Each year 80,000 free-running wheels of a pool cleaner need a tread that is kind to tiles and liners and cannot creep round or come off the rim. The axle runs 55 mm above the floor and a wheel carries up to 20 N on the poolside. Taking the complete wheel's outer face as datum, which lies 4 mm outside the bare wheel's, the rim is 100 mm across from 4 mm inward, growing to 100.8 mm at 24.5 mm in. There it steps out to 102.2 mm, and it ends at 102.4 mm at the inner face, 26 mm in. Twelve ribs on it are 2.4 mm wide and about 0.6 mm high, from 7 to 24.5 mm in. A trim ring of 104.4 mm outside diameter needs a seat 2.6 mm deep in the outer side.

A stretched-on band could creep or be pulled off, so I mould TPE straight onto the finished wheel. It closes round the twelve ribs, which carry any turning force, and the rim's larger inner edge keeps it from sliding inward. The trim ring, on its seat, keeps it from sliding outward.

The axle height sets the diameter at 110 mm, which leaves 4 to 4.8 mm of soft material over most of the rim. The tread is crowned by 1 mm, with its largest diameter in the middle, where the mould parts.

Two staggered rows of 24 notches, up to 5.5 mm wide, 10 mm long and 0.9 to 1.5 mm deep, break up the tread. They open to the sides, so each mould half draws off its own row without slides. A rebate in the outer side leaves 0.1 mm round the trim ring.

The model, in build123d:

```python
"""Tyre."""

import functools
import math
from build123d import *

FINE_DRAFT = 0.6
WHEEL_R = 55
WHEEL_W = 26
RIM_R = 50
DISC_Z = -4
TREADS, TREAD_W, TREAD_L, TREAD_DEPTH = 24, 5.5, 10, 1.6
RING_R1 = 52.2
RING_Z = -2.6
SUB = Mode.SUBTRACT


def tan(degrees):
    return math.tan(math.radians(degrees))


def pad(x0, x1, y0, y1, z0, z1, draft=FINE_DRAFT):
    """A block that narrows from z0 to z1."""
    less = abs(z1 - z0) * tan(draft)
    (x0, x1), (y0, y1) = sorted((x0, x1)), sorted((y0, y1))
    return Solid.make_loft([Wire.make_polygon([(x0 + k, y0 + k, z), (x1 - k, y0 + k, z), (x1 - k, y1 - k, z), (x0 + k, y1 - k, z)]) for z, k in ((z0, 0), (z1, less))], True)


def ring_of(count, *shapes, start=0.0):
    """Copies at even steps about Z."""
    return [shape.rotate(Axis.Z, start + k * 360 / count) for k in range(count) for shape in shapes]


RIM_EDGE = [(RIM_R, DISC_Z), (RIM_R + 0.4, 1.5 - WHEEL_W), (RIM_R + 1.1, 1.5 - WHEEL_W), (RIM_R + 1.2, -WHEEL_W)]  # where wheel and tyre meet


def tyre_keys():
    """Ribs on the rim that key the overmoulded tyre."""
    return ring_of(TREADS // 2, pad(RIM_R - 0.8, RIM_R + 0.9, -1.2, 1.2, 1.5 - WHEEL_W, DISC_Z - 3))


@functools.cache
def make_tyre():
    mid = -WHEEL_W / 2
    with BuildPart() as tyre:
        with BuildSketch(Plane.XZ) as section:
            with BuildLine():
                Polyline((WHEEL_R - 1, -WHEEL_W), *reversed(RIM_EDGE), (RIM_R, RING_Z), (RING_R1 + 0.1, RING_Z), (RING_R1 + 0.1, 0), (WHEEL_R - 1, 0))
                ThreePointArc((WHEEL_R - 1, 0), (WHEEL_R, mid), (WHEEL_R - 1, -WHEEL_W))
            make_face()
            fillet(section.vertices().group_by(Axis.X)[-1], 1.2)
        revolve(axis=Axis.Z)
        add(tyre_keys(), mode=SUB)
        # two staggered rows of notches, open to the sides
        floor = WHEEL_R - TREAD_DEPTH
        for edge, way, start in ((0, -1, 0), (-WHEEL_W, 1, 180 / TREADS)):
            add(ring_of(TREADS, pad(floor - 0.3, WHEEL_R + 2, -TREAD_W / 2, TREAD_W / 2, edge - way, edge + way * TREAD_L, 2), start=start), mode=SUB)
    return tyre.part


result = make_tyre()
```
